The mounting rails on a rover's deck are sawn to length, and their ends are sharp. Each end needs a cap that hands and straps can brush against.

The rail lies on the deck, 14 wide and 9 high. Each side has a groove 1.5 deep: it begins at height 2, is at full depth from 3.5 to 4.5, and ends at 6. The top edges are bevelled by 1. In the middle of the end face, at height 4.5, is a blind hole of 3 mm diameter, 6 deep. The cap must not stand out beyond the rail's section, because clamps slide on over it from the end. It lives outdoors and takes knocks but no steady load. We use 320 a year.

The cap repeats the rail's section, grooves and bevels included, but 0.4 mm smaller all round. At full size it could stand proud by about 0.3 mm: 0.1 from a print 0.2 too wide, 0.1 from the peg's play and 0.1 from a turn of one degree. The rest is for a hole drilled a little off its place. The rail's sawn edges stand out past the cap by 0.4 mm, so I ask the rail's designer to have them bevelled by that much before gluing. The rim of the outer face is rounded by 0.5 mm, because a square one would scrape hands and straps. For so small a piece at 320 a year I print it in PA12 powder, many in one batch. It is tough enough for knocks, and dyeing it black leaves no paint to chip.

The plate is 3 mm thick. A peg on its back, 2.8 mm in diameter and 5 mm long, enters the rail's hole. It centres the cap and takes sideways knocks in shear, where a glued face alone could peel. The 0.1 mm of play all round and the 1 mm left at the bottom of the hole give the glue somewhere to go, so the cap seats flat. A round peg does not stop the cap from turning, so it is lined up by eye with the section as the glue sets.

The part in build123d (millimetres):

```python
"""Rail cap."""

from build123d import *

RAIL_W = 14
RAIL_H = 9
RAIL_CAP_T, RAIL_PEG_D, RAIL_PEG_L = 3, 3, 5
CAP_INSET, CAP_RIM_R = 0.4, 0.5  # the cap stays inside the rail's section all round; its outer rim is rounded
UP = (Align.CENTER, Align.CENTER, Align.MIN)


def outline(points, plane=Plane.XZ):
    """A polygon on that plane; a third number rounds its corner."""
    with BuildSketch(plane) as sketch:
        Polygon(*[p[:2] for p in points], align=None)
        for p in points:
            if len(p) > 2:
                fillet(sketch.vertices().sort_by_distance((*p[:2], 0))[0], p[2])
    return sketch.sketch


CAP_HALF = RAIL_W / 2 - CAP_INSET
SHIFT = 0.414 * CAP_INSET  # moves the ends of the 45 degree slopes, so that these too lie inside the rail's by the inset
CAP_SIDE = [(CAP_HALF, CAP_INSET), (CAP_HALF, 2 - SHIFT), (CAP_HALF - 1.5, 3.5 - SHIFT), (CAP_HALF - 1.5, 4.5 + SHIFT), (CAP_HALF, 6 + SHIFT), (CAP_HALF, RAIL_H - 1 - SHIFT), (RAIL_W / 2 - 1 - SHIFT, RAIL_H - CAP_INSET)]
CAP_SECTION = CAP_SIDE + [(-y, z) for y, z in reversed(CAP_SIDE)]

with BuildPart() as cap:
    extrude(outline(CAP_SECTION, Plane.YZ), RAIL_CAP_T, dir=(1, 0, 0))
    fillet(cap.edges().group_by(Axis.X)[-1], CAP_RIM_R)
    with Locations(Location((0, 0, RAIL_H / 2), (0, -90, 0))):
        Cylinder(RAIL_PEG_D / 2 - 0.1, RAIL_PEG_L, align=UP)

result = cap.part
```
